Behind each ceramic plunger of a water pump, a washer spreads the load from the brittle tube onto the metal rod that drives it. It should also show when the seal inside the plunger leaks.

- On one side: the plunger's end, 18 mm outside, 10 mm bore, edge chamfered 0.4 mm.
- On the other: a flat 0.5 mm disc on the rod's shoulder.
- Centred on a spigot, 9.9 mm across and 5 mm long, which must still enter the plunger by 3 mm.
- Clamped by a central M6 screw with about 5 kN; the water adds up to 6.15 kN.
- Wet, with fresh water up to 60 °C.
- 24,000 a year.

Wet, flat and needed by the thousand: this is a stamping in stainless 304, tumbled so that no burr presses on the ceramic.

It matches the plunger, 18 mm outside with a 10 mm bore. At 1 mm thick it leaves 3.5 mm of the spigot to centre the plunger.

A 2 mm slot runs from the bore to the edge on one side. Water that gets past the screw's seal into the plunger's bore comes out there and can be seen, instead of staying trapped. The slot is twice the sheet's thickness, which a punch cuts easily.

The worst load is clamp and water together, 11.2 kN. Inside the plunger's chamfer, and less the slot, about 146 mm² bears, so the stress is 76 MPa. That is well within the steel's yield.

CAD program (CadQuery, mm):

```python
"""Slotted washer."""

import cadquery as cq

WASHER_T = 1
WASHER_BORE = 10
WASHER_SLOT = 2
PLUNGER_D = 18


def ring(bore, outside, thick):
    return cq.Workplane("XY").circle(outside / 2).circle(bore / 2).extrude(thick)


washer = ring(WASHER_BORE, PLUNGER_D, WASHER_T).cut(
    cq.Workplane("XY")
    .center(0, -PLUNGER_D / 2)
    .box(WASHER_SLOT, PLUNGER_D, 4)  # a leak shows through this slot
)

result = washer
```
